This is the lower half of a single-use, sterile laboratory dish. It holds a sample in watery medium, which is viewed through the floor. Heights are from the bench, radii from the dish's axis.

- Class limits: 35 to 38 mm outside, 10 to 12 mm high.
- Holds 3 ml without spilling at 15° of tilt.
- Flat, clear view of at least 7.5 cm²; sample surface at most 2 mm above the bench; the window must not touch the bench.
- A loose lid rests on the top edge on three pads 0.9 mm wide, 120° apart, from radius 16.3 to 19.0 mm. Its skirt is 38.1 mm inside there, needs at least 1 mm of play on the diameter, and hangs 4.8 mm below the edge.
- In a stack, it stands on a flat lid inside a ring 0.6 mm high, 36.2 mm inside at its root and 37.2 mm at its mouth.
- Jaws 5 mm wide must grip it between skirt and ring.
- Bears 5 N from the lid, possibly through one pad.
- At most 2.4 g; 5 million a year.

Skirt, jaws and ring need 4.8 + 5 + 0.6 = 10.4 mm of height, so I make the base 11 mm high. At 5 million a year it is injection moulded, in clear medical polystyrene.

Wall and floor are both 0.9 mm, for even cooling and a mass of 2.0 g. The bore is 35 mm at the rim, which makes 36.8 mm outside and leaves 1.3 mm of play in the lid. Draft of 3° on both faces frees the piece from the tool. The well is 9.6 mm deep; 3 ml at 15° reaches at most 7.9 mm.

A foot ring 0.5 mm high keeps the window off the bench and puts the sample at 1.4 mm. The draft brings the foot to 35.65 mm outside, so it enters the 36.2 mm ring. The foot is about 0.75 mm wide, less than the floor, to limit sink.

A 0.45 mm radius inside leaves 8.6 cm² of flat floor. The rim keeps a 0.5 mm flat between its eased edges: one pad at 5 N presses with 11 MPa, which the resin bears.

The model, in OpenSCAD:

```openscad
// Base.

$fn = 96;

WALL = 0.9;  // the floor is as thick as the wall
DRAFT = 3;
FLANK = 10;  // draft on the inner flank of the foot
EASE = 0.2;  // radius of the free edges
ROOT = 0.3;  // radius at the root of the foot
CORNER = WALL / 2;  // radius between wall and floor
BORE = 35;
BASE_R = BORE / 2 + WALL;
BASE_H = 11;
FOOT_W = 0.7;
FOOT_H = 0.5;  // keeps the floor off the bench
SLOPE = tan(DRAFT);
FLOOR = FOOT_H + WALL;
eps = 1;  // cutters run past the faces that they open

// Section through a cone, from radius r1 at height z1 to r2 at z2
module section(r1, z1, r2, z2) {
    polygon([[-r1, z1], [r1, z1], [r2, z2], [-r2, z2]]);
}

// Rounds the outer corners
module rounded(r) {
    offset(r = r) offset(delta = -r) children();
}

module profile() {
    foot_r = BASE_R - BASE_H * SLOPE;
    recess_r = foot_r - FOOT_W;

    rounded(EASE)
    difference() {
        // Wall and floor
        section(foot_r, 0, BASE_R, BASE_H);
        rounded(CORNER)
            section(BORE / 2 - (BASE_H - FLOOR) * SLOPE, FLOOR,
                    BORE / 2 + eps * SLOPE, BASE_H + eps);
        // The recess under the floor leaves the foot ring
        rounded(ROOT)
            section(recess_r + eps * tan(FLANK), -eps,
                    recess_r - FOOT_H * tan(FLANK), FOOT_H);
    }
}

module base() {
    rotate_extrude($fn = 240)
        intersection() {
            profile();
            translate([0, -eps]) square([BASE_R + eps, BASE_H + 2 * eps]);
        }
}

base();
```
